- Seals the gap between a hollow spindle and the fixed pipe inside it, in a candy-spinning head.
- Spindle: stainless steel, bore 11 mm, end face 13 mm across, turning at 3,500 rpm on a vertical axis. The part turns with it.
- Pipe: 8 mm outside, standing still. It ends 2 mm above the spindle's end face.
- A spinning deflector hangs 4 mm above that end face.
- Sugar in an air stream leaves the pipe's top, and wash water follows it. Neither may run down to the bearings.
- Temperature up to 190 °C; food contact; no lubricant.
- The pipe is threaded in from below after the part is in place.
- 300 a year.

It runs dry at 190 °C beside food, and may brush a still pipe at π x 8 mm x 3,500 / 60 = 1.5 m/s. PTFE stands that heat and slides without grease. The part is round, so it is turned from rod and parted off.

The body is 8 mm long and screws into the spindle by a right-hand M12x1 thread, cut 0.4 mm small, so 11.6 mm across. A 0.6 mm chamfer starts it, and a relief under the flange, 10.3 mm across and 2 mm long, lets the threading tool run out. A flange 13 mm across and 1 mm thick sits on the spindle's end, stops the bush at depth and covers the joint. The pipe still ends 1 mm above it, and 3 mm stay free under the deflector. A slot across the flange, 2 mm wide and 0.5 mm deep, takes a flat driver while the pipe is out.

The bore is cut to 8.3 mm, as nothing closes it. That leaves 0.15 mm round the pipe: narrow for sugar, yet with room for a pipe that stands slightly off centre. At 190 °C the bore opens to about 8.5 mm, and the gap to 0.23 mm. A 0.5 mm chamfer at the lower mouth guides the pipe in.

The gap doesn't hold back standing water: full, it would pass about 4 ml a minute when cold. At 0.23 mm it would pass (0.23 / 0.15)³ = 3.6 times as much, and more still of hot water, which is thinner. So the head must spin while it is washed and until it has drained, and the flange then throws off what lands on it. What still creeps down the pipe stays inside the spindle and leaves at its open foot, below the bearings.

The bush is screwed in because a press fit wouldn't last. From 20 to 190 °C PTFE grows about 2.2 % and the steel 0.3 %. A plain spindle bore would hold a pressed bush in, so it would flow, and cool about 11 mm x 1.9 % = 0.2 mm too small for the spindle. It would then be loose, with its own bore closed almost onto the pipe.

The thread has room to grow. Halfway up its flanks it is 11 mm across, and grows 0.21 mm more than the steel. Its 5.4 mm of length grow 0.103 mm more, which on 30° flanks takes another 0.103 / tan 30° = 0.18 mm of diameter. Together that is 0.39 mm, so it is cut 0.4 mm small. Cold, it still reaches (11.6 - 11) / 2 = 0.3 mm into the spindle's thread all round, and its flanks centre it when it is tightened.

The spindle's designer is asked to tap the bore M12x1, 10 mm deep from the upper end; 11 mm is the tapping size. A countersink there must stay within 12 mm, so that a ring of end face 0.5 mm wide is left for the flange. The head's designer is asked to turn the spindle anticlockwise seen from above, so that a brush with the pipe tightens the bush.

CAD program (build123d, mm):

```python
"""Pipe bush. Its flange lies on z = 0."""

import math
from build123d import *

LEAD_CHAMFER = 0.5  # at the bore's lower mouth, where the pipe comes in


def rounded(points):
    """A polygon; a third number rounds that corner."""
    ends = []
    for before, here, after in zip([points[-1], *points], points, [*points[1:], points[0]]):
        p, r = Vector(*here[:2]), here[2] if len(here) > 2 else 0
        a, b = (Vector(*before[:2]) - p).normalized(), (Vector(*after[:2]) - p).normalized()
        half = math.radians(a.get_angle(b)) / 2
        ends.append((p + a * (r / math.tan(half)), p + (a + b).normalized() * (r / math.sin(half) - r), p + b * (r / math.tan(half))) if r else (p,))
    with BuildSketch() as s:
        with BuildLine():
            for this, following in zip(ends, [*ends[1:], ends[0]]):
                if len(this) == 3:
                    ThreePointArc(*this)
                if (this[-1] - following[0]).length > 1e-6:
                    Line(this[-1], following[0])
        make_face()
    return s.sketch


def turned(profile, mode=Mode.ADD):
    """Revolves a half section of (radius, z) points about z."""
    revolve(Plane.XZ * rounded(profile), Axis.Z, mode=mode)


PIPE_D = 8
BUSH_L = 8
BUSH_FLANGE = 1
BUSH_BORE = PIPE_D + 0.3
BUSH_THREAD = 12 - 0.4  # M12x1 right-hand, cut small so that it can grow; drawn as a plain cylinder
THREAD_CHAMFER = 0.6
RELIEF_D, RELIEF_L = 10.3, 2  # under the flange, where the thread runs out
SLOT_W, SLOT_DEPTH = 2, 0.5  # for a flat driver

bore, r, relief = BUSH_BORE / 2, BUSH_THREAD / 2, RELIEF_D / 2
with BuildPart() as p:
    turned([(bore, LEAD_CHAMFER - BUSH_L), (bore + LEAD_CHAMFER, -BUSH_L), (r - THREAD_CHAMFER, -BUSH_L), (r, THREAD_CHAMFER - BUSH_L), (r, -RELIEF_L), (relief, -RELIEF_L), (relief, 0),
            (6.5, 0), (6.5, BUSH_FLANGE), (bore, BUSH_FLANGE)])
    with Locations((0, 0, BUSH_FLANGE)):
        Box(14, SLOT_W, 2 * SLOT_DEPTH, mode=Mode.SUBTRACT)

result = p.part
```
